- Carries a robot's wrist between two prongs, and the motor that bends it.
- Datum: the roll reducer's output face, on the roll axis (x); y across.
- Reducer: flange Ø80, eight M3 on Ø74, diaphragm free inside Ø63. Four leads come through its middle.
- The housing behind the root, Ø108, ends at x = -4.
- Cable liner: flange Ø34 x 2, let into the reducer's seat. Saddle for the leads: seated at x = 21, one M5 from the root at y = -25, z = -11.
- Bend axis, along y, at x = 196. Wrist 76 mm wide there; its tail sweeps a radius of 86.
- One prong: bend reducer, body Ø50, flange Ø62 x 8 seated at y = 45, six M3 on Ø55.
- Other prong: bearing 45 x 58 x 7, inner face at y = -42. A 4 mm pin goes through this prong into the wrist at its zero, 23.7 mm behind the bend axis and 23.7 above.
- Bend motor: 40 mm square, 87 long plus 25 of shaft, parallel to the bend axis and 135 mm behind it; belt on the reducer's side. Its plate, 44 x 66, is seated at y = 38.5 on four M4, 24 x 56 apart.
- With a 13 mm cover on each side, held by five M4, it passes a 180 mm round port at any roll.
- Loads: 60 N at x = 380; torque peaks 34 N m roll, 23 bend. 300 a year.

60 N at 380 mm is only 23 N m at the root. Room and alignment shape this piece, not strength.

It is a fork, 110 mm wide and 84 high, on a round root of Ø107; with covers, its diagonal is 160 mm, inside the port. The motor lies crosswise in a bay behind the prongs, open to both sides, so that motor and belt go in from the side. The gap between the prongs starts 94 mm behind the bend axis and clears the wrist's tail by 8.

Sand casting in A356 gives the bay, the channels in the prongs and the round root in one piece, with one core held at both sides and at the root. Walls are 4.4 to 7 mm.

The seats for reducer and bearing are bored in line in one set-up, since any error would bind the wrist. The prongs' inner faces are milled 78 mm apart, 1 mm clear of the wrist on each side. The root's seat is sunk 1 mm from Ø38 to Ø63 for the reducer's diaphragm.

The model, in CadQuery:

```python
"""Forearm. The origin lies on the roll axis, 64 mm behind the brief's datum: the reducer's face is at x = 64, the bend axis at x = 260."""

import math
import cadquery as cq

forearm_length = 260  # from the origin to the bend axis, along the roll axis
origin = (0, 0)
wrist = (forearm_length, 0)
draft = 1.5  # of cast walls, degrees
lean = math.tan(math.radians(draft))
stock = 2  # on cast faces that are machined
lead = 0.5
drill_point = 140
pitch = {3: 0.5, 4: 0.7}
mark_d, mark_length = 3, 4


def ring(d, count, start=0.0, centre=origin):
    """Spots at even steps on a circle."""
    return [polar(d / 2, start + 360 * k / count, centre) for k in range(count)]


def polar(r, angle, centre=origin):
    return (centre[0] + r * math.cos(math.radians(angle)), centre[1] + r * math.sin(math.radians(angle)))


def four(u, v, centre=origin):
    """The corners of a rectangle, u and v to each side."""
    return [(centre[0] + a, centre[1] + b) for a, b in ((u, v), (-u, v), (-u, -v), (u, -v))]


def oblong(length, width, corner):
    return cq.Sketch().rect(length, width).vertices().fillet(corner).reset()


def facing(way, at=0.0, spot=origin):
    """The plane that looks along way ("+Y"), at that coordinate, with its origin on spot."""
    out = int(way[0] + "1")
    if way[1] == "X":
        return cq.Plane((at, *spot), (0, out, 0), (out, 0, 0))
    return cq.Plane((spot[0], at, spot[1]), (1, 0, 0), (0, out, 0))


hat_d, hat_circle, hat_screw, hat_race = 80, 74, 3, 62
hat_screws = 8
dowel = 4
hat_relief = 1  # each seat is sunk inside the clamped flange, so that the diaphragm flexes free
cup_body, cup_flange, cup_circle, cup_screw = 50, 62, 55, 3
bearing_outer, bearing_width, collar_length = 58, 7, 6
clip_thickness, clip_groove = 1.5, 59.2
journal_pilot = 2
clip_play = 0.15
belt_pitch = 3
small_teeth = 24
bend_belt = 342
cover_screw = 4
small_clip_bore, small_clip_reach = 12, 11
tie_clear, tie_counterbore = 5.5, 9.5

elbow_nose = 60
roll_mark = 135
root_x, root_pilot = elbow_nose + 1, 3
roll_seat = root_x + root_pilot
fork_back, fork_half, fork_height, fork_radius, fork_gap, crotch_x = 72, 55, 42, 38.5, 39, 166
root_radius = 53.5
cone_end = 140
fork_wall = 5.5
fork_cover_spots = [(79, 35.5), (79, -35.5), (182, 34.5), (182, -34.5), (forearm_length + 34.5, 0)]
wrist_half, fork_relief = 38, 0.5  # the prongs are milled to fork_gap beside the wrist, and cast further apart behind it
bend_zero = polar(33.5, 135, wrist)  # a 4 mm pin goes through the prong into the wrist at the bend's zero
bend_seat, bend_motor_y = 45, 38.5
bend_motor_spot = (forearm_length - (bend_belt - belt_pitch * small_teeth) / 2, 0)
bend_plate_size = (44, 66)
bend_plate_spots = four(12, 28, bend_motor_spot)
tube_flange = (34, 2)
forearm_harness_x = 92
forearm_clip_x = forearm_harness_x - (small_clip_bore / 2 + 1)
forearm_clip_spot = (-25, -small_clip_reach)
wrist_boss = 37


def rounded(wire, corners):
    """A sketch within the wire, with its corners (u, v, radius) rounded."""
    sketch = cq.Sketch().face(wire)
    for u, v, r in corners:
        sketch = sketch.reset().vertices(cq.selectors.NearestToPointSelector((u, v, 0))).fillet(r)
    return sketch.reset()


def outline(corners):
    """A sketch through corners (u, v); a third number rounds the corner."""
    wire = cq.Wire.makePolygon([cq.Vector(*c[:2]) for c in corners], close=True)
    return rounded(wire, [c for c in corners if len(c) > 2])


def spun(profile, plane):
    """A profile (radius, height) revolved about the plane's normal."""
    shape = cq.Workplane("XZ").placeSketch(outline(profile)).revolve(360, (0, 0), (0, 1))
    return shape.val().moved(cq.Location(plane))


def drill(way, at, spots, *steps):
    """Holes with steps (radius, depth) and a drill's point."""
    profile, top = [(0, 0)], 0
    for r, z in steps:
        profile += [(r, -top), (r, -z)]
        top = z
    profile.append((0, -z - r / math.tan(math.radians(drill_point / 2))))
    return cq.Compound.makeCompound([spun(profile, facing(way, at, spot)) for spot in spots])


def tapped(way, at, spots, size, depth):
    """Threaded holes; the drill goes three pitches deeper."""
    return drill(way, at, spots, (size / 2, depth), ((size - pitch[size]) / 2, depth + 3 * pitch[size]))


def bore(way, at, spot, d, depth, fit=False):
    """fit: H7, with a lead-in"""
    mouth = [(d / 2 + lead, 0), (d / 2, -lead)] if fit else [(d / 2, 0)]
    return spun([(0, 0), *mouth, (d / 2, -depth), (0, -depth)], facing(way, at, spot))


def fork_outline():
    """The side of the forearm."""
    u, v = fork_back + 1 - forearm_length, fork_height
    touch = polar(fork_radius, math.degrees(math.atan2(v, u) - math.acos(fork_radius / math.hypot(u, v))), wrist)
    wire = (
        cq.Workplane("XY")
        .moveTo(fork_back, 0)
        .lineTo(fork_back + 1, -fork_height)
        .lineTo(touch[0], -touch[1])
        .threePointArc((forearm_length + fork_radius, 0), touch)
        .lineTo(fork_back + 1, fork_height)
        .close()
        .val()
    )
    return rounded(wire, [(fork_back + 1, fork_height, 9), (fork_back + 1, -fork_height, 9), (fork_back, 0, 100)])


def crotch(inset=0.0):
    """The gap between the prongs."""
    rows = [(-45, 20), (-24, 0.7), (0, 0), (24, 0.7), (45, 20)]
    sections = [
        oblong(300, 2 * (fork_gap + fork_relief + inset + abs(z) * lean), 7 + inset)
        .moved(cq.Location((crotch_x - inset - back + 150, 0, z)))
        for z, back in rows
    ]
    return cq.Workplane("XY").placeSketch(*sections).loft(ruled=True)


def forearm_skin():
    root = spun([(0, root_x), (root_radius, root_x), (root_radius, fork_back - 1, 6), (fork_radius, cone_end), (0, cone_end)], facing("+X"))
    skin = cq.Workplane("XZ").placeSketch(fork_outline()).extrude(fork_half, both=True).union(root).cut(crotch())
    for way, y in (("+Y", fork_gap), ("-Y", -fork_gap)):
        skin = skin.union(cq.Workplane(facing(way, y, wrist)).circle(wrist_boss + 0.5).extrude(3))
    return skin


def forearm_room():
    """The bay of the bend motor, open to both sides, and the channels in the prongs."""
    back, high, out = fork_back + 6, fork_height - fork_wall - 1, fork_half + 5
    bay = outline([(back, high, 14), (back, -high, 14), (crotch_x, 1 - high, 10), (crotch_x, high - 1, 10)])
    cone = spun([(0, back), (root_radius - 8, back, 3), (high - 3, cone_end - 6), (0, cone_end - 6)], facing("+X"))
    channel = (
        cq.Workplane(facing("-Y", out, (186, 0)))
        .placeSketch(oblong(76, 57, 8))
        .extrude(out - fork_gap - fork_wall - 0.5)
        .faces("<Y").edges().fillet(3)
    )
    belt_way = (
        cq.Workplane(facing("+Y", bend_seat + stock, (230, 0)))
        .placeSketch(oblong(60, 44, 8))
        .extrude(out - bend_seat - stock)
    )
    room = (
        cq.Workplane("XZ").placeSketch(bay).extrude(out, both=True)
        .union(cone)
        .cut(crotch(fork_wall + 1 - fork_relief))
        .union(channel)
        .union(channel.mirror("XZ"))
        .union(belt_way)
    )
    for z in (-38, 38):
        room = room.cut(
            cq.Workplane(facing("-Y", bend_motor_y + stock, (bend_motor_spot[0], z)))
            .placeSketch(oblong(40, 30, 4))
            .extrude(15.5)
            .faces("<Y").edges().fillet(3)
        )
    length = forearm_clip_x - back + 2
    clip_boss = spun([(0, 0), (6.5, 0), (6.5 - length * lean, length, 1), (0, length)], facing("+X", back - 2, forearm_clip_spot))
    return room.union(cq.Workplane(facing("+X", root_x - 5)).circle(13).extrude(25)).cut(clip_boss)


part = forearm_skin().cut(forearm_room())

# the roll reducer's seat
part = (
    part
    .cut(bore("-X", root_x, origin, hat_d, root_pilot, True))
    .cut(bore("-X", roll_seat, origin, tube_flange[0] + 0.2, tube_flange[1]))
    .cut(cq.Workplane(facing("-X", roll_seat)).circle(hat_race / 2 + 0.5).circle(tube_flange[0] / 2 + 2).extrude(-hat_relief))
    .cut(tapped("-X", roll_seat, ring(hat_circle, hat_screws, 180 / hat_screws), hat_screw, 9))
    .cut(drill("-X", roll_seat, [forearm_clip_spot], (tie_counterbore / 2, 7), (tie_clear / 2, forearm_clip_x - roll_seat + 1)))
)

# the bend reducer's seat, and its motor's
part = (
    part
    .cut(bore("+Y", fork_half, wrist, cup_flange + 0.6, fork_half - bend_seat))
    .cut(bore("+Y", bend_seat, wrist, cup_body, 11, True))
    .cut(tapped("+Y", bend_seat, ring(cup_circle, 6, 30, wrist), cup_screw, 9.5))
    .cut(
        cq.Workplane(facing("+Y", fork_half, bend_motor_spot))
        .placeSketch(oblong(bend_plate_size[0] + 12, bend_plate_size[1] + 2, 6.5))
        .extrude(bend_motor_y - fork_half)
    )
    .cut(tapped("+Y", bend_motor_y, bend_plate_spots, 4, 9))
    .cut(tapped("+Y", fork_half, fork_cover_spots, cover_screw, 9.5))
    .cut(tapped("-Y", -fork_half, fork_cover_spots, cover_screw, 9.5))
)

# the bore for the bearing's outer ring, its lip, and the groove for its circlip
lip, groove = -wrist_half + journal_pilot - collar_length, clip_thickness + clip_play
part = (
    part
    .cut(bore("-Y", -fork_half, wrist, bearing_outer, lip + fork_half, True))
    .cut(bore("-Y", lip, wrist, bearing_outer - 5, 7))
    .cut(bore("-Y", lip - bearing_width - groove, wrist, clip_groove, groove))
)

# a notch in the rim, and the reamed hole for the pin
result = (
    part
    .cut(cq.Workplane(facing("-X", root_x, polar(root_radius, roll_mark))).circle(mark_d / 2).extrude(-mark_length))
    .cut(drill("-Y", -fork_half, [bend_zero], (dowel / 2, fork_half - fork_gap + 1), (dowel / 2 - 0.1, fork_half - fork_gap + 2)))
)
```
